The shaft of a servo motor carries the rotor core, two bearings and an encoder, and drives the machine directly at up to 6,000 rpm. z = 0 is the motor's mounting face, + toward the output.

- Output: 14 k6, z = 0 to 30, smooth, M5 centre thread.
- Seal lip for an 18 mm shaft, running at z = -3.5.
- Front bearing, bore 20, z = -11 to -25, fixed both ways; circlip DIN 471 20 x 1.2 on its front side.
- Rotor core with end plates, bore 20, z = -37 to -75.2, pressed on from the rear.
- Rear bearing, bore 12, z = -104.5 to -114.5.
- Encoder hub: 1:10 taper, 10 mm at z = -123, 10 long, drawn on by an M4 screw.
- Loads: 500 N radial at z = 15, 100 N axial, 6 Nm.
- 20,000 a year.

Everything pressed on must pass what lies before it, so the diameters fall toward both ends from one 26 mm collar. The collar is also the stop for the front bearing at z = -25 and for the rotor core at z = -37.

C45 turned from bar is strong enough: the weakest place is the 13.6 mm grinding run-out at the output shoulder, where 500 N × 15 mm gives 30 MPa in bending. It also hardens locally, which the seal's track needs. That track is 18 mm, so the 20 mm bearing slides over it untouched, and a taper from 16 mm leads the seal's lip on.

The core's seat is 20.05 mm for a 20 mm bore, a press fit that carries the torque without a key. Bearing seats, seal track, output and encoder taper are ground between 60° centres, which are cut in the mouths of the two threaded holes. The track is plunge-ground, because the fine spiral that turning leaves would pump past the lip. Run-outs 0.2 mm deep let the wheel clear at the output and at both bearing shoulders.

The model, in FreeCAD:

```python
"""Shaft."""

import math
import FreeCAD as App
import Part
from FreeCAD import Vector

flange_t = 8
end_d = 14  # k6
end_len = 30
housing_len = 83.5
lead_in = 0.5
front_bearing = (20, 47, 14, 28.6)  # bore, outside, width, inner ring
front_bearing_at = -11
collar_at = front_bearing_at - front_bearing[2]
track_d = 18
track_lead = (16, 1.8)  # diameter and length of the seal's lead-in
shaft_clip = (19, 1.3, 1.2)  # groove diameter, groove width, ring
clip_land = 1.5
shield_at = -flange_t - housing_len
wall_to = -30.5
rear_bearing = (12, 32, 10, 18.4)  # 6201
rear_bearing_at = -104.5
sheet_t = 0.35  # thin sheet for 500 Hz at top speed
sheets = 92
stack_len = sheets * sheet_t
stack_at = -40
stack_end = stack_at - stack_len
seat_d = 20
seat_fit = 0.05
plate_t = 3
collar_d = 26
neck_d = 16
stub_d = 11
relief_w, relief_depth = 1.5, 0.2  # run-outs for the grinding wheel
cone_d, cone_len, cone_taper = 10, 10, 0.1
centre_thread = (5, 0.8, 12.5, 17)  # DIN 332-2 DR M5: size, pitch, thread, drilled
rear_thread = (4, 0.7, 11, 14)
centre_mouth, rear_mouth = 8, 6
encoder_at = shield_at + wall_to
hub_from = -1
FLIP = App.Rotation(Vector(0, 1, 0), 180)


def slope(degrees):
    return math.tan(math.radians(degrees))


def turned(corners):
    """A solid of revolution about z through corners (r, z)."""
    points = [Vector(r, 0, z) for r, z in corners]
    face = Part.Face(Part.makePolygon(points + points[:1]))
    return face.revolve(Vector(0, 0, 0), Vector(0, 0, 1), 360)


def drilled(d, depth, thread, thread_depth):
    """The room of a blind hole from z = 0 downward with its 140 degree point; the thread at its own diameter."""
    return turned([(0, 0), (thread / 2, 0), (thread / 2, -thread_depth), (d / 2, -thread_depth),
                   (d / 2, -depth), (0, -depth - d / 2 * slope(20))])


plate_at = stack_at + plate_t
seat_end = stack_end - plate_t
cone_at = encoder_at + hub_from
shaft_rear = cone_at - cone_len


def shaft_profile():
    """(r, z) from the output end to the encoder's cone, with the circlip's groove and the three run-outs. The k5 and k6 seats are 0.01 over."""
    end, front, collar, seat = (end_d + 0.01) / 2, (front_bearing[0] + 0.01) / 2, collar_d / 2, (seat_d + seat_fit) / 2
    neck, rear, stub, cone = neck_d / 2, (rear_bearing[0] + 0.01) / 2, stub_d / 2, cone_d / 2
    clip_end = front_bearing_at + shaft_clip[1]
    rear_end, land_end = rear_bearing_at - rear_bearing[2], clip_end + clip_land
    clip_floor, end_floor = shaft_clip[0] / 2, end_d / 2 - relief_depth
    front_floor, rear_floor = front_bearing[0] / 2 - relief_depth, rear_bearing[0] / 2 - relief_depth
    return [(end - lead_in, end_len), (end, end_len - lead_in),
            (end, relief_w), (end_floor, relief_w), (end_floor, 0),
            (track_lead[0] / 2, 0), (track_d / 2, -track_lead[1]), (track_d / 2, land_end + 1.5), (front, land_end),
            (front, clip_end), (clip_floor, clip_end), (clip_floor, front_bearing_at), (front, front_bearing_at),
            (front, collar_at + relief_w), (front_floor, collar_at + relief_w), (front_floor, collar_at),
            (collar - lead_in, collar_at), (collar, collar_at - lead_in), (collar, plate_at),
            (seat, plate_at), (seat, seat_end), (seat - lead_in, seat_end - 1.5),
            (neck, seat_end - 4), (neck, rear_bearing_at + 0.3), (neck - 0.3, rear_bearing_at),
            (rear_floor, rear_bearing_at), (rear_floor, rear_bearing_at - relief_w), (rear, rear_bearing_at - relief_w),
            (rear, rear_end), (stub, rear_end - 1.5), (stub, cone_at + 1.5),
            (cone, cone_at + 0.5), (cone, cone_at), (cone - cone_len * cone_taper / 2, shaft_rear)]


shaft = turned([(0, end_len), *shaft_profile(), (0, shaft_rear)])
for (size, pitch, thread, depth), mouth, place in (
        (centre_thread, centre_mouth, App.Placement(Vector(0, 0, end_len), App.Rotation())),
        (rear_thread, rear_mouth, App.Placement(Vector(0, 0, shaft_rear), FLIP))):
    hole = drilled(size - pitch, depth, size, thread)
    centre_depth = mouth / 2 / slope(30)
    centre = Part.makeCone(0, mouth / 2, centre_depth, Vector(0, 0, -centre_depth))  # 60 degree centre
    for tool in (hole, centre):
        shaft = shaft.cut(tool.transformed(place.toMatrix()))

result = shaft
Part.show(result)
```
